A servo motor turns a robot on its base through a gear that slides onto the motor's keyed shaft. This part keeps the gear from creeping off while the drive reverses all day.

Measured from the gear's outer end face, the 22 mm shaft ends 0.5 mm inside the bore and has an M6 thread, 15 mm deep, in its centre. The gear's other end stands against a shoulder of the shaft. Its keyway, 6 mm wide, runs out through the outer end face and reaches 13.8 mm from the axis. The gear's tooth roots lie on a 36.7 mm circle. With this part already on, the gear is slid endwise into mesh with another, so nothing may cover the teeth. Beyond the face there is 11 mm of free depth within a 50 mm circle. A screw in the shaft pulls with about 6 kN. Everything runs in grease. 300 are needed a year.

The screw's pull has to reach the gear and not the shaft, so a stiff disc bridges the 22 mm bore. At 30 mm across it rests on a ring 4 mm wide: π(15² − 11²) = 327 mm², of which the keyway takes 18 mm², and 6 kN over the other 309 mm² is 19 MPa. It stays 3 mm inside the tooth roots all round.

The M6 countersunk head lies flush, so only the disc's thickness takes up depth. The cone is 3.4 mm deep where it meets the 6.6 mm hole. Plate of 5 mm leaves 1.6 mm of straight hole under it; 3 mm plate could not hold the whole cone.

The disc bends between the screw head and its rim, which is why it is of 42CrMo4. It is laser-cut from plate, countersunk and blackened. The 0.5 mm gap to the shaft's end stays open, so the gear is clamped.

The model, in CadQuery:

```python
"""J1 pinion washer."""

import cadquery as cq

CLEAR = {3: 3.4, 4: 4.5, 5: 5.5, 6: 6.6, 8: 9, 10: 11, 12: 13.5}

WASHERS = {4: (16, 4), 5: (20, 4), 6: (30, 5)}  # end washers: across, thick
COUNTERSINK = 2.24  # diameters across, ISO 10642

d = 6
across, thick = WASHERS[d]

washer = (
    cq.Workplane("XY")
    .circle(across / 2)
    .extrude(thick)
    .faces(">Z")
    .workplane()
    .cskHole(CLEAR[d], COUNTERSINK * d, 90)
)

result = washer
```
